This cover keeps splash water off the motor at the rear of an electric cylinder. It sits between a front plate and an end cap, which will both take its outline. Measure from the motor's axis and from the plate.

The motor is 42 mm square with 6 mm corners; its encoder ends at 71.2 mm. Wires lie above it, up to 29 mm over the axis and 14.1 mm either side. Behind the encoder, the cables' sheaths reach 5.5 mm forward of the cap's rim. The underside is flat, 26 mm below the axis. Stay within 60 mm of width and 65 mm of height.

Plate and cap each have a register 2 mm high, which must press a 2 mm sponge gasket to 1.3 mm. Both have M3 clearance holes at (±19.5, 26.5). At (±22.5, -22.5) the cap has clearance holes and the plate threads. 2,000 a year.

The section is the same all the way, so the cover is a 6063 extrusion, sawn to 77.5 mm and anodised. That length leaves 0.8 mm between the encoder and the cables' sheaths.

It is 52 mm wide with 3.3 mm walls, which clear the motor by 1.7 mm below and by at least 1 mm at the sides. The roof is crowned to 33.5 mm above the axis to make room for the wires, and the sides curve in towards it.

Each end has a milled rebate, 3.3 mm deep: 2 mm for the register and 1.3 mm for the squeezed gasket. All screws lie outside it.

The upper corners are solid and are tapped M3, 11 mm deep, from each end. The lower ones hold long screws that run from cap to plate in 3.4 mm channels. These are open below, so the die needs no thin cores, and their 2.4 mm mouths are too narrow to let a 3 mm screw out.

The part in build123d (millimetres):

```python
"""Motor cover."""

import math
from build123d import *

AXIS_H = 26
BAND_COUNT, BAND_PITCH, BAND_SINK, BAND_RIB = 10, 1.5, 0.3, 0.1  # a sunk, finely ribbed band down each side, from the axis
M3_HOLE = 3.4
M3_DRILL = 2.5
COVER_W, COVER_L, COVER_R = 52, 77.5, 3
COVER_WAIST, COVER_SHOULDER, COVER_CROWN = 2, (23.2, 31.5), 33.5  # where the sides curve in, their top, the roof's top
UPPER_PORT, LOWER_PORT = (19.5, 26.5), (22.5, -22.5)
COVER_WALL, PORT_BOSS, PORT_SLIT, ROOM_CORNER, COVER_TAP_L = 3.3, 4.9, 2.4, 0.5, 11  # the boss is a radius
LEDGE = 2.1
REGISTER_L = 2
GASKET_GAP = 1.3
REBATE_L = REGISTER_L + GASKET_GAP
BOOT_Y = -14.5
CLAMP_H = 7.5
LUG_X = 18
LUG_R = 3


def pair(x, y):
    return [(x, y), (-x, y)]


UPPER_PORTS, LOWER_PORTS = pair(*UPPER_PORT), pair(*LOWER_PORT)
LUGS = pair(LUG_X, BOOT_Y + CLAMP_H / 2)


def half_section(*corners):
    """Half of a round piece's section, from (diameter, z) corners."""
    with BuildSketch(Plane.XZ) as section:
        with BuildLine():
            Polyline([(d / 2, z) for d, z in corners], close=True)
        make_face()
    return section.sketch


def tapped(d, drill, tap_l, drill_l):
    """A blind tapped hole that runs from z = 0 along +z, with the drill's point."""
    with BuildPart() as hole:
        revolve(half_section((0, 0), (d, 0), (d, tap_l), (drill, tap_l), (drill, drill_l), (0, drill_l + 0.3 * drill)), axis=Axis.Z)
    return hole.part


def band(width):
    """The ribbed band down both sides of an extrusion."""
    ribs = [(width / 2 - BAND_SINK + k % 2 * BAND_RIB, -k * BAND_PITCH / 2) for k in range(2 * BAND_COUNT + 1)]
    with BuildSketch() as bands:
        Polygon(*ribs, (width / 2, ribs[-1][1] - BAND_SINK), (width / 2, BAND_SINK), align=None)
        mirror(about=Plane.YZ)
    return bands.sketch


def cover_outline(inset=0):
    """The outline that joint plate, motor cover and end cap share."""
    half, low = COVER_W / 2 - inset, inset - AXIS_H
    x, y = COVER_SHOULDER[0] - inset, COVER_SHOULDER[1] - inset
    with BuildSketch() as outline:
        with BuildLine():
            Polyline((-half, COVER_WAIST), (-half, low), (half, low), (half, COVER_WAIST))
            TangentArc((half, COVER_WAIST), (x, y), tangent=(0, 1))
            ThreePointArc((x, y), (0, COVER_CROWN - inset), (-x, y))
            TangentArc((-half, COVER_WAIST), (-x, y), tangent=(0, 1))
        make_face()
        fillet([v for v in outline.vertices() if abs(v.Y - COVER_WAIST) > 1], max(COVER_R - inset, 1))
    return outline.sketch


def cover_room(inset=0, corner=ROOM_CORNER, lugs=False):
    """The room inside the cover, clear of the four screws; in the end cap, also of the clamp's lugs."""
    with BuildSketch() as room:
        add(cover_outline(COVER_WALL + inset))
        with Locations(*[Location((x, y), math.degrees(math.atan2(y, x))) for x, y in UPPER_PORTS + LOWER_PORTS]):
            Circle(PORT_BOSS + inset, mode=Mode.SUBTRACT)
        if lugs:
            with Locations(*pair(COVER_W / 2, LUGS[0][1])):
                SlotCenterToCenter(COVER_W - 2 * LUG_X, 2 * (LUG_R + inset), mode=Mode.SUBTRACT)
        fillet([v for v in room.vertices() if abs(v.Y - COVER_WAIST) > 1 and abs(abs(v.X) - LUG_X) > 0.001], corner)
    return room.sketch


def rebate(play=0):
    """The outline of the cover's rebates, a ledge outside its room; with play, of the registers and gaskets that go into them."""
    edges = cover_room().wire().order_edges()
    starts, middles = [[edge @ t + (edge % t).cross(Vector(0, 0, LEDGE - play)) for edge in edges] for t in (0, 0.5)]
    with BuildSketch() as outline:
        with BuildLine():
            for edge, start, middle, end in zip(edges, starts, middles, starts[1:] + starts[:1]):
                if edge.geom_type == GeomType.LINE:
                    Line(start, end)
                else:
                    ThreePointArc(start, middle, end)
        make_face()
    return outline.sketch


def cover_section():
    with BuildSketch() as section:
        add(cover_outline())
        add(band(COVER_W), mode=Mode.SUBTRACT)
        add(cover_room(), mode=Mode.SUBTRACT)
        with Locations(*LOWER_PORTS):  # channels for the tie screws, open to the underside
            Circle(M3_HOLE / 2, mode=Mode.SUBTRACT)
            Rectangle(PORT_SLIT, PORT_BOSS, align=(Align.CENTER, Align.MAX), mode=Mode.SUBTRACT)
    return section.sketch


def raised(sketch, z):
    return sketch.moved(Location((0, 0, z)))


with BuildPart() as cover:
    extrude(cover_section(), amount=COVER_L)
    for z in (0, COVER_L - REBATE_L):
        extrude(raised(rebate(), z), amount=REBATE_L, mode=Mode.SUBTRACT)
    with Locations(*UPPER_PORTS), Locations(Location(), Location((0, 0, COVER_L), (180, 0, 0))):
        add(tapped(3, M3_DRILL, COVER_TAP_L, COVER_TAP_L + 1.5), mode=Mode.SUBTRACT)

result = cover.part
```
